A folding drone arm needs a bracket on the right frame beam, the same at nose and tail. Described at the tail; datum on the beam's outer face, mid-height, at the pin's station.

- Beam: 55 mm high. Toward its middle: M8 bolts at −9 and 58 mm, ±18 mm in height; 6 mm dowels at 58 mm, mid-height, and 26 mm, 18 mm down; a 28 mm hole for leads and a hose at 4 mm.
- Fold pin: 12 mm, 41 mm out, its top leaning 18° toward the beam's middle.
- Arm: 61.4 mm wide over its bushes; opens to 38° past square, folds back 125°.
- From the pin, along and across the open arm: lock lever, 24 mm wide, on a 6 mm pin at (34.7, 65.1); arm's stop face at 39.4 across, adjustable; two M5 sensors, one facing a magnet in that stop face at 10 along, mid-width, the other above a magnet in the lever at (22.2, 56.6).
- Loads: 600 N along the pin at 760 mm; 1.15 kN at the lever.
- Outdoors, 2,000 yearly.

The load is 456 N m on a fork with a leaning pin, a flange and lever ears. One casting joins them without welds or bolted joints. A356 is gravity die cast, since 2,000 a year repays a metal mould, then heat-treated to T6, machined and powder-coated.

The two cheeks are faced 61.6 mm apart, which leaves the arm 0.2 mm, and are 6 mm thick. The pin's couple is 456 / 0.0676 = 6.7 kN per cheek, about 100 MPa on the bore. As cast, A356 yields at about 90 MPa, which leaves no margin; T6 brings it to about 180 MPa. Both pin bores are reamed in line.

The flange is 12 mm thick and gets 1 mm of stock for facing. Its cable window narrows where it passes between the bolts. A 6 mm back wall closes the fork; two M6 set screws in it meet the arm and take up the lock's play. Lever ears stand 25.2 mm apart, and a small lug beside them gives the lever a rest while the arm is folded.

CAD program (CadQuery, mm):

```python
"""Right hinge root. Its origin is the brief's datum. At the tail, X points away from the beam, Y toward the beam's end and Z down the fold pin."""

import math
import cadquery as cq

FRAME_PITCH = 10
BEAM_HEIGHT = 55
BEAM_TOP = BEAM_HEIGHT / 2
BOLT_ROWS = (-18, 18)
END_BEAM_Y = 347
ROOT_TAIL_Y = 280
ROOT_BOLT_HOLE = 8.5
ROOT_DOWELS = [(ROOT_TAIL_Y, 0), (312, BOLT_ROWS[0])]
ROOT_DOWEL_D = 6
PIVOT_OUT, PIVOT_Y = 41, 338
HINGE_LEAN = 8
HINGE_TWIST = FRAME_PITCH + HINGE_LEAN
ARM_SWEEP = 38
ARM_OFFSET = 14
TONGUE_HALF = 29
TONGUE_END = 40
PIN_D = 12
CHEEK_INSIDE, CHEEK_OUTSIDE, CHEEK_R = 30.8, 36.8, 16
FACING_D, FACING_OFFSET = 80, 28  # the faced seats on the cheeks
ROOT_FLANGE, ROOT_WALL, ROOT_BLEND = 12, 6, 3
ROOT_WINDOW = [(320, -11.5, 9.5), (357, -6, 6), (357, 6, 6), (320, 11.5, 9.5)]  # narrow where it passes between the bolts
STOP_Y = ARM_OFFSET + 26
STOP_SCREWS = [(33, -24), (33, 24)]
STRIKER = (48, 53)
LOCK_REACH = 18
LOCK_PIN_D = 6
LOCK_ANGLE = math.degrees(math.atan2(STRIKER[1], STRIKER[0])) - 90
LEVER_PIVOT = (STRIKER[0] - LOCK_REACH * math.cos(math.radians(LOCK_ANGLE)), STRIKER[1] - LOCK_REACH * math.sin(math.radians(LOCK_ANGLE)))
EAR_INSIDE, EAR_OUTSIDE = 12.6, 19
LEVER_REST, LEVER_REST_HALF = 46, 7  # a lug on the root, where the hook lies while the arm is folded
SENSOR_X, SENSOR_THREAD, LOCK_MAGNET_AT = 10, 5, (-12.5, -8.5)  # one sensor reads the arm, another the lever
PRESS, LEAD_IN = 0.02, 0.5


def sin(angle):
    return math.sin(math.radians(angle))


def cos(angle):
    return math.cos(math.radians(angle))


def tan(angle):
    return math.tan(math.radians(angle))


def polar(r, angle, centre=(0, 0)):
    return (centre[0] + r * cos(angle), centre[1] + r * sin(angle))


def outline(corners, z=0):
    """A closed wire through the corners, each rounded by its own third number."""
    points, ends = [cq.Vector(*c[:2]) for c in corners], []
    for corner, before, p, after in zip(corners, points[-1:] + points, points, points[1:] + points[:1]):
        radius = corner[2] if len(corner) > 2 else 0
        a, b = (before - p).normalized(), (after - p).normalized()
        reach = radius / math.tan(a.getAngle(b) / 2)
        ends.append((p + a * reach, p + b * reach, radius))
    wire = cq.Workplane("XY", origin=(0, 0, z)).moveTo(ends[-1][1].x, ends[-1][1].y)
    for start, end, radius in ends:
        wire = wire.lineTo(start.x, start.y)
        if radius:
            wire = wire.tangentArcPoint((end.x, end.y), relative=False)
    return wire.close()


def inset_corners(corners, by):
    """The same counterclockwise outline, with every side moved inward."""
    points = [cq.Vector(*c[:2]) for c in corners]
    sides = [(b - a).normalized() for a, b in zip(points, points[1:] + points[:1])]
    up = cq.Vector(0, 0, 1)
    moved = []
    for corner, p, a, b in zip(corners, points, sides[-1:] + sides, sides):
        p = p + up.cross(a + b) * (by / (1 + a.dot(b)))
        moved.append((p.x, p.y, *[max(r - by * math.copysign(1, a.cross(b).z), 0.3) for r in corner[2:]]))
    return moved


def drafted(corners, height, angle):
    """A prism on the corners whose sides lean in by the angle on the way up."""
    head = inset_corners(corners, height * tan(angle))
    return cq.Solid.makeLoft([outline(corners).val(), outline(head, height).val()], True)


def oblong(x, y):
    return [(x[0], y[0]), (x[1], y[0]), (x[1], y[1]), (x[0], y[1])]


def flared(x, z, at, angle):
    """A slab that spans z where X is at, and widens by the angle on both sides along X."""
    low, high = [(end - at) * tan(angle) for end in x]
    corners = [(x[0], z[0] - low), (x[1], z[0] - high), (x[1], z[1] + high), (x[0], z[1] + low)]
    return cq.Workplane("XZ").polyline(corners).close().extrude(200, both=True)


WALL_Y = STOP_Y + ROOT_WALL
WALL_FOOT = ((WALL_Y * sin(ARM_SWEEP) - PIVOT_OUT) / cos(ARM_SWEEP), WALL_Y)
LOCK_SENSOR_AT = (LEVER_PIVOT[0] + LOCK_MAGNET_AT[0], LEVER_PIVOT[1] + LOCK_MAGNET_AT[1])
ON_PIVOT = cq.Location((PIVOT_OUT, 0, 0), (0, 0, 1), ARM_SWEEP)
ON_WALL = ON_PIVOT * cq.Location((0, WALL_Y, 0), (1, 0, 0), 90)  # looks into the wall, with Y along the fold pin
ALONG_BEAM = cq.Location((0, 0, 0), (1, 0, 0), -HINGE_TWIST) * cq.Location((0, -PIVOT_Y, 0)) * cq.Location(cq.Plane.named("YZ"))


def on(place, offset=0):
    return cq.Workplane(cq.Plane(place)).workplane(offset=offset)


def lug_outline(a, b, centre, r):
    """A lug that rises from the corners a and b to a round end."""
    def touch(corner, way):
        dx, dy = corner[0] - centre[0], corner[1] - centre[1]
        return polar(r, math.degrees(math.atan2(dy, dx) + way * math.acos(r / math.hypot(dx, dy))), centre)
    return (
        on(ON_PIVOT)
        .moveTo(*touch(a, -1))
        .lineTo(*a)
        .lineTo(*b)
        .lineTo(*touch(b, 1))
        .tangentArcPoint(touch(a, -1), relative=False)
        .close()
    )


def root_casting():
    """A fork on a flange. X points away from the side beam, Z along the fold pin."""
    fork = [(*(ON_PIVOT * cq.Location((x, y, 0))).toTuple()[0][:2], r)
            for x, y, r in ((-4, -CHEEK_R, 30), (TONGUE_END, -CHEEK_R, 6), (TONGUE_END, WALL_Y, 0), (*WALL_FOOT, 0))]
    edge, tail = BEAM_TOP - 1, ROOT_TAIL_Y - 10
    channel = (
        on(ON_PIVOT)
        .center(0, (STOP_Y - 90) / 2)
        .rect(180, STOP_Y + 90)
        .extrude(CHEEK_OUTSIDE, both=True)
        .intersect(flared((ROOT_FLANGE, 200), (-TONGUE_HALF - 0.5, TONGUE_HALF + 0.5), ROOT_FLANGE, 1))
        .faces("<X").edges().fillet(ROOT_BLEND)
    )
    ear = (
        lug_outline((4, WALL_Y), (TONGUE_END, WALL_Y), LEVER_PIVOT, 8.5)
        .extrude(EAR_OUTSIDE + 2)
        .intersect(flared((-10, 100), (EAR_INSIDE, EAR_OUTSIDE), 33, 1))
    )
    foot = [(tail, -edge, 8), (300, -edge, 20), (314, -46), (END_BEAM_Y, -edge), (END_BEAM_Y, edge), (tail, edge, 8)]
    rest = oblong((TONGUE_END - 1, LEVER_REST), (-LEVER_REST_HALF, LEVER_REST_HALF))
    return (
        outline([(0, -41.5), (ROOT_FLANGE, -41), (ROOT_FLANGE, -31, 14), *fork])
        .extrude(CHEEK_OUTSIDE + 2, both=True)
        .intersect(flared((-10, 100), (-CHEEK_OUTSIDE - 1.6, CHEEK_OUTSIDE + 1.6), 0, -1))
        .cut(channel)
        .union(drafted(foot, ROOT_FLANGE, 3).moved(ALONG_BEAM))
        .union(ear)
        .union(ear.mirror("XY"))
        .union(drafted(rest, 4, 3).moved(ON_WALL))
        .cut(drafted(ROOT_WINDOW, ROOT_FLANGE, -3).moved(ALONG_BEAM))
    )


# The flange's bolt and dowel holes
bolts = [(y, z) for y in (END_BEAM_Y, ROOT_TAIL_Y) for z in BOLT_ROWS]
root = (
    root_casting()
    .cut(on(ALONG_BEAM).pushPoints(bolts).circle(ROOT_BOLT_HOLE / 2).extrude(ROOT_FLANGE))
    .cut(on(ALONG_BEAM).pushPoints(ROOT_DOWELS).circle((ROOT_DOWEL_D - PRESS) / 2).extrude(ROOT_FLANGE))
    .mirror("XY")
)

# The faced seats, inside and outside each cheek
for z in (CHEEK_INSIDE - 4, CHEEK_OUTSIDE, -CHEEK_INSIDE, -CHEEK_OUTSIDE - 4):
    root = root.cut(on(ON_PIVOT, z).center(0, -FACING_OFFSET).circle(FACING_D / 2).extrude(4))

# The fold pin's bore, with a lead-in at both ends
pin_r = PIN_D / 2
pin_bore = (
    cq.Workplane("XZ")
    .polyline([
        (0, -CHEEK_OUTSIDE),
        (pin_r + LEAD_IN, -CHEEK_OUTSIDE),
        (pin_r, LEAD_IN - CHEEK_OUTSIDE),
        (pin_r, CHEEK_OUTSIDE - LEAD_IN),
        (pin_r + LEAD_IN, CHEEK_OUTSIDE),
        (0, CHEEK_OUTSIDE),
    ])
    .close()
    .revolve(360, (0, 0, 0), (0, 1, 0))
)

result = (
    root
    .cut(pin_bore.val().moved(ON_PIVOT))
    .cut(on(ON_PIVOT).center(*LEVER_PIVOT).circle((LOCK_PIN_D - PRESS) / 2).extrude(CHEEK_OUTSIDE, both=True))
    .cut(on(ON_WALL).center(SENSOR_X, 0).circle(SENSOR_THREAD / 2).extrude(ROOT_WALL))
    .cut(on(ON_WALL).pushPoints(STOP_SCREWS).circle(6 / 2).extrude(ROOT_WALL))
    .cut(on(ON_PIVOT, -EAR_OUTSIDE).center(*LOCK_SENSOR_AT).circle(SENSOR_THREAD / 2).extrude(EAR_OUTSIDE - EAR_INSIDE))
)
```
